Four of these a year join motor and propeller in underwater thrusters that run both ways at 3,000 rpm, with 0.8 N m and 50 N of thrust at worst. Positions count from the housing's aft face, positive forward. Two 8 mm bore bearings, 7 mm wide, fill 8 to 22 mm, and a third fills 72 to 79. Between them a rotor of 12 mm bore is bonded on from 28 to 67. Two 8 mm lip seals run at −13 to −8 and at 1 to 6, in pool water and grease. The propeller's steel sleeve has a 6.35 mm bore, a mouth that opens as a 60 degree cone at −67, and a slit for a 2.5 mm drive pin from there to −74. It ends at −96.5, where a 1/4-20 cap nut with 11 mm of thread and 13 mm of room clamps it.

Everything has to slide on from one end or the other, so the diameters step down from a 14 mm collar at 24 to 28 mm. The rotor comes from the front against that collar. The rear bearings come from behind, over a seal land turned to 7.92 mm, which hard chrome brings to 7.97. That is below the 8 mm bearing seats, so they pass it freely.

I turn it in 316 for the water. That steel is soft under a lip seal, hence the chrome. The seats are ground in one setting to run true.

Behind the land a 60 degree cone seats the sleeve and also leads the seals on. The 6.33 mm end has a 2.6 mm cross hole at −72 for the pin. There 0.8 N m gives 16 MPa in the solid section; four times that at the hole is still far below 200 MPa. The nut's pull passes the hole too, where only 15.5 mm² of steel is left. The 8 N m usual for a stainless 1/4-20 would pull 6.3 kN (friction factor 0.2), which is 400 MPa there and stretches the shaft. So tighten the nut by only 2 N m beyond its own drag: that pulls 1.6 kN, or 100 MPa, and still far exceeds the 50 N of thrust. The thread runs to −108, right through the nut's.

The model, in CadQuery:

```python
"""Shaft."""

import math
import cadquery as cq

BEARING_W = 7
SHAFT_D = 8
BEARING_Z = 8
CARRIER_Z = 72
STATOR_Z = 30
STATOR_STACK = 35
ROTOR_BORE = 12
ROTOR_OVER = 2
SHAFT_COLLAR_D, SHAFT_COLLAR, SHAFT_SHOULDER_D = 14, 4, 11.5
SHAFT_END_D = 6.33
SHAFT_STEP_Z = -67
SHAFT_TIP_Z = -108
SEAT_ANGLE = 60  # of the cone at that step, on which the hub sleeve seats, and which leads the lip seals on
DRIVE_PIN_HOLE = 2.6
DRIVE_PIN_Z = -72

ROTOR_Z = (STATOR_Z - ROTOR_OVER, STATOR_Z + STATOR_STACK + ROTOR_OVER)
SHAFT_SHOULDER_Z, SHAFT_FRONT_Z = BEARING_Z + 2 * BEARING_W, CARRIER_Z + BEARING_W
JOURNAL_R, SEAL_LAND_R, ROTOR_SEAT_R = SHAFT_D / 2 + 0.003, SHAFT_D / 2 - 0.04, ROTOR_BORE / 2 - 0.015  # the land is 7.97 over its hard chrome


def seat_point(r):
    """A point of the cone between shaft and hub sleeve."""
    return r, SHAFT_STEP_Z - (SEAL_LAND_R - r) / math.tan(math.radians(SEAT_ANGLE / 2))


SHAFT_AFT = [(SHAFT_END_D / 2 - 0.8, SHAFT_TIP_Z), (SHAFT_END_D / 2, SHAFT_TIP_Z + 0.8), seat_point(SHAFT_END_D / 2),
             seat_point(SEAL_LAND_R), (SEAL_LAND_R, BEARING_Z - 1),
             (JOURNAL_R, BEARING_Z), (JOURNAL_R, SHAFT_SHOULDER_Z), (SHAFT_SHOULDER_D / 2, SHAFT_SHOULDER_Z), (SHAFT_SHOULDER_D / 2, ROTOR_Z[0] - SHAFT_COLLAR), (SHAFT_COLLAR_D / 2, ROTOR_Z[0] - SHAFT_COLLAR)]
SHAFT_FORE = [(JOURNAL_R - 0.5, SHAFT_FRONT_Z), (JOURNAL_R, SHAFT_FRONT_Z - 0.5), (JOURNAL_R, CARRIER_Z), (SHAFT_SHOULDER_D / 2, CARRIER_Z), (SHAFT_SHOULDER_D / 2, ROTOR_Z[1] + 1),
              (ROTOR_SEAT_R, ROTOR_Z[1]), (ROTOR_SEAT_R, ROTOR_Z[0]), (SHAFT_COLLAR_D / 2, ROTOR_Z[0])]

shaft = (
    cq.Workplane("XZ")
    .polyline([(0, SHAFT_TIP_Z), *SHAFT_AFT, *SHAFT_FORE[::-1], (0, SHAFT_FRONT_Z)])
    .close()
    .revolve(360, (0, 0, 0), (0, 1, 0))
)
drive_pin_hole = (
    cq.Workplane("XZ")
    .center(0, DRIVE_PIN_Z)
    .circle(DRIVE_PIN_HOLE / 2)
    .extrude(SHAFT_D / 2, both=True)
)

result = shaft.cut(drive_pin_hole)
```
